Two profile rails guide a testing machine's crosshead inside a welded tube, whose wall is neither straight nor flat enough for them. This part gives each rail a true bed.

- The rail is 15 mm wide and 1,120 mm long. Its foot lies 9 mm in front of the tube's rear wall, its centre 47 mm from the tube's middle.
- Nineteen M4 screws at a pitch of 60 mm, symmetrical about the rail's middle, reach 6.3 mm below the foot.
- The rail needs a straight edge on its outer side to lie against. The guide blocks, 34 mm wide, run 4.3 mm above the bed.
- The tube is open in front over a width of 131 mm; tools reach the bed only through there.
- Load: 4.9 kN acts 150 mm in front of the drive screw. Four blocks, in pairs 180 mm apart, pass it on as 2.0 kN each, toward the bed or away from it.
- Two per machine, 400 a year.

A rail copies the surface under it, so the bed has to be cut after the last weld. I weld in S235 flat bar, 25 x 15 mm, and then mill it: 6 mm off the bed and 3 mm off the shoulder. That stock takes up the tube's bow and hollowness. Both pads are milled in one set-up, so the two beds share a plane.

Under the rail 9 mm remain. The M4 threads run right through, and the screws engage over 6.3 mm, about one and a half diameters, against the blocks' pull.

The shoulder along the outer edge is 8 mm wide and 3 mm high. It locates the rail's flank and stays 1.3 mm below the passing blocks.

The outer edge lies 62.5 mm from the tube's middle, 3 mm inside the opening, so the cutter comes straight in from the front. At 1,130 mm the pad is 5 mm longer than the rail at each end. The holes are symmetrical, so one piece turned end for end serves both sides.

The part in CadQuery (millimetres):

```python
"""Rail pad."""

import cadquery as cq

WAY_L = 1120
WAY_W = 15
WAY_PITCH = 60
PAD_W, PAD_BAR, PAD_STOCK, PAD_SHOULDER_W, PAD_SHOULDER_H, PAD_L = 25, 15, 3, 8, 3, WAY_L + 10
PAD_T, PAD_OFF = PAD_BAR - PAD_STOCK - PAD_SHOULDER_H, (WAY_W - PAD_W) / 2 + PAD_SHOULDER_W
WAY_HOLES = [WAY_L / 2 + k * WAY_PITCH for k in range(-9, 10)]


def span(size, middle=0):
    return (middle - size / 2, middle + size / 2)


datum, (inner, outer) = WAY_W / 2, span(PAD_W, PAD_OFF)
section = [(inner, 0), (datum, 0), (datum, -PAD_SHOULDER_H), (outer, -PAD_SHOULDER_H), (outer, PAD_T), (inner, PAD_T)]

# the rail's bed is y = 0, and the shoulder its datum edge
part = cq.Workplane("XY").polyline(section).close().extrude(PAD_L / 2, both=True)
part = (
    part.copyWorkplane(cq.Workplane("XZ"))
    .pushPoints([(0, z - WAY_L / 2) for z in WAY_HOLES])
    .circle(4 / 2)  # M4
    .cutBlind(-PAD_T)
)

result = part
```
